When a runner falls back, a cord on the clothing must pull a safety key off the treadmill's grip bar; that stops the belt. The key should let go at 5 to 20 N, also when the pull is slanted.

Its seat is flat, 48 mm wide, with a wall 23 mm ahead of the datum, the centre of a round dish. To the rear it is open and ends 18 mm behind the datum. The dish is 0.8 mm deep, with a floor 16.6 mm across and a side that rises at 30 degrees. A steel ring, 16 mm across, lies flush in the floor, and a reed switch sits below it. The key carries a 15 x 3 mm disc magnet, which holds it to the ring and shuts the switch. The cord is 3 mm thick and leads off to the rear. Fingers must find and lift the key easily. 3,000 a year.

Only the magnet holds the key, so the shape has to centre it and then let it slip. A spigot under the key fills the dish with 0.1 mm of play all round. Its flank has the same 30 degree slope, and a slanted pull makes the key ride up it and break the magnet's grip. The force, about 10 N, is to be tested.

The magnet's pocket, 15.2 mm across, opens at the spigot's end face, so that the magnet lies directly on the steel ring.

The body is 46 x 44 x 9 mm, which leaves 1 mm to the seat's walls. It is a hollow shell with 2 mm walls, 3 degrees of draft and rounded top edges. A 3 mm tab at the rear overhangs the seat, so that fingers can lift it, and has a 4 mm eye for the cord, low down.

The load is tiny, so ABS will do, injection moulded in one piece.

The model, in OpenSCAD:

```openscad
// Key.

$fn = 96;

THIN = 3;
KEY_SIZE = [46, 44, 9];
MAGNET = [15, 3];
DISH_R = 8.3;  // it centres the key, which rides up its ramp at about 10 N
DISH_DEPTH = 0.8;
DISH_RAMP = 30;

DISH_RUN = DISH_DEPTH / tan(DISH_RAMP);

eps = 0.01;

// One corner of the body: a tapered post with a rounded top edge.
module corner_post(radius, high, taper, fillet) {
    centre_z = high - fillet;
    centre_x = radius - centre_z * tan(taper) - fillet / cos(taper);
    steps = $fn / 4;
    rotate_extrude()
        polygon(concat(
            [[0, 0], [radius, 0]],
            [for (i = [0 : steps])
                let (a = taper + (90 - taper) * i / steps)
                [centre_x + fillet * cos(a), centre_z + fillet * sin(a)]],
            [[0, high]]
        ));
}

module key_body(w) {
    wide = KEY_SIZE[0];
    long = KEY_SIZE[1];
    high = KEY_SIZE[2];
    translate([0, 0, -w])
        hull()
            for (x = [-1, 1], y = [-1, 1])
                translate([x * (wide / 2 - 7), y * (long / 2 - 7), 0])
                    corner_post(7 - w, high, taper = 3, fillet = 3 - w);
}

module dish() {
    r = DISH_R - 0.1;
    rotate_extrude()
        polygon([
            [0, -DISH_DEPTH],
            [r, -DISH_DEPTH],
            [r + DISH_RUN, 0],
            [r + DISH_RUN + 0.1, KEY_SIZE[2] - 1],
            [0, KEY_SIZE[2] - 1],
        ]);
}

module magnet_hole() {
    r = (MAGNET[0] + 0.2) / 2;
    depth = KEY_SIZE[2] - 2 + DISH_DEPTH;
    taper = 0.6;
    translate([0, 0, -DISH_DEPTH - eps])
        cylinder(h = depth + eps, r1 = r + eps * tan(taper), r2 = r - depth * tan(taper));
}

module tab() {
    translate([0, -KEY_SIZE[1] / 2 - 12, 0])
        linear_extrude(THIN)
            offset(r = 1) offset(delta = -1)
                translate([-12 / 2, 0])
                    square([12, 13.5]);
}

module tab_hole() {
    translate([0, -KEY_SIZE[1] / 2 - 6, -eps])
        cylinder(h = THIN + 2 * eps, d = 4);
}

module key() {
    difference() {
        union() {
            difference() {
                key_body(0);
                key_body(2);
            }
            dish();
            tab();
        }
        magnet_hole();
        tab_hole();
    }
}

key();
```
